- The shaft of a small brushless motor: it carries the magnet core and drives a planetary gearbox through a pinion.
- Positions run forward from the rear bearing's rear face, z = 0.
- Two ball bearings, 8 x 22 x 7 mm, at z = 0 to 7 and 62 to 69. Their inner rings are 12.5 mm outside. A spring pushes the rear bearing forward with 30 N, and the shaft must pass this on to the front one.
- Magnet core: 11 mm bore, z = 18.9 to 56.9. Sensors read its magnets' ends, so it may not creep forward.
- Pinion: 14 mm over its teeth, z = 70.1 to 77.1, bore 6 mm with a flat 2.5 mm from the axis. A gearbox part turns at z = 77.7.
- Torque up to 0.33 N m, either way; speed up to 3,000 rpm.
- 1,500 a year, for 5,000 hours indoors.

Everything on this shaft is round except one flat, so it is turned from 42CrMo4 bar, the flat is milled and the seats are ground.

A 12.5 mm collar between z = 56.9 and 62 does two jobs. Its rear face stops the core, and its front face pushes the front bearing's inner ring without reaching past it. At the rear, the step from 8 to 10.97 mm takes the spring's 30 N from the other bearing.

The bearing seats are 8.004 mm, a light press. Core and pinion seats are 0.03 mm under their bores, for retaining compound.

The pinion is a separate part. Teeth cut on the shaft, 14 mm across, would keep the 8 mm bearing from going on at the front, and the collar blocks it from the rear.

The nose is weakest: 5.47 mm across the flat. Taken as a round bar of that size, it sees 16 x 330/(π x 5.47³) = 10 MPa, so strength does not set the diameters.

The model, in build123d:

```python
"""Rotor shaft."""

from build123d import *

FLANGE_L = 16
RING_L = 30
ADAPTER_L = 7
TUBE_L = 55
EDGE = 0.3  # chamfer of turned edges
SEAT = 0.004
HUB_PLAY = 0.03
SPIGOT_H = 2
PLANET_1_W = 6
WASHER_T = 0.5
FLOAT = 0.1
PINION_W, PINION_BORE, PINION_FLAT, PINION_GAP = 7, 6, 2.5, 0.6  # the flat from the axis, the gap to the first carrier
MOTOR_BORE = 8
MOTOR_W = 7
ROTOR_SHAFT_D = 11
ROTOR_COLLAR = 12.5
CORE_L, HALL_GAP = 38, 2.5  # core and magnets reach past the stack, to this far from the Hall board
STACK_L = 32
INSULATOR_T = 1
COIL_BUILD = 4.9
POST_H = 6.7
X_FLANGE = -FLANGE_L
X_RING = X_FLANGE - RING_L
X_ADAPTER = X_RING - ADAPTER_L
X_TUBE = X_ADAPTER - TUBE_L
X_WASHER = X_RING + SPIGOT_H
X_PLANET_1 = X_WASHER + WASHER_T + FLOAT
X_CARRIER_1 = X_PLANET_1 + PLANET_1_W + FLOAT
X_PINION = X_CARRIER_1 - PINION_GAP - PINION_W
X_MOTOR_BEARINGS = (X_ADAPTER, X_TUBE - MOTOR_W)
X_STACK = X_ADAPTER - 1 - COIL_BUILD - INSULATOR_T - STACK_L
X_CORE = X_STACK - POST_H + HALL_GAP
ROTOR_STEPS = [x - X_MOTOR_BEARINGS[1] for x in (X_CORE + CORE_L, X_MOTOR_BEARINGS[0], X_PINION, X_PINION + PINION_W)]  # from the shaft's rear end
UP = (Align.CENTER, Align.CENTER, Align.MIN)
OUTWARD = (Align.MIN, Align.CENTER)


def disc(d, z0, z1, mode=Mode.ADD):
    with Locations((0, 0, z0)):
        Cylinder(d / 2, z1 - z0, align=UP, mode=mode)


def rims(builder, *places):
    """The round edges at each (diameter, z)."""
    circles = builder.edges().filter_by(GeomType.CIRCLE)
    return [e for e in circles for d, z in places if abs(2 * e.radius - d) < 0.001 and (e.arc_center - Vector(0, 0, z)).length < 0.001]


collar, shoulder, nose, end = ROTOR_STEPS
journal, middle, seat = MOTOR_BORE + SEAT, ROTOR_SHAFT_D - HUB_PLAY, PINION_BORE - HUB_PLAY
with BuildPart() as shaft:
    disc(journal, 0, nose)
    disc(middle, MOTOR_W, collar)
    disc(ROTOR_COLLAR, collar, shoulder)
    disc(seat, nose, end)
    chamfer(rims(shaft, (journal, 0), (middle, MOTOR_W), (ROTOR_COLLAR, shoulder), (journal, nose), (seat, end)), EDGE)
    with BuildSketch(Plane.XY.offset(nose)):
        with Locations((PINION_FLAT - HUB_PLAY / 2, 0)):
            Rectangle(PINION_BORE, PINION_BORE, align=OUTWARD)
    extrude(amount=PINION_W, mode=Mode.SUBTRACT)

result = shaft.part
```
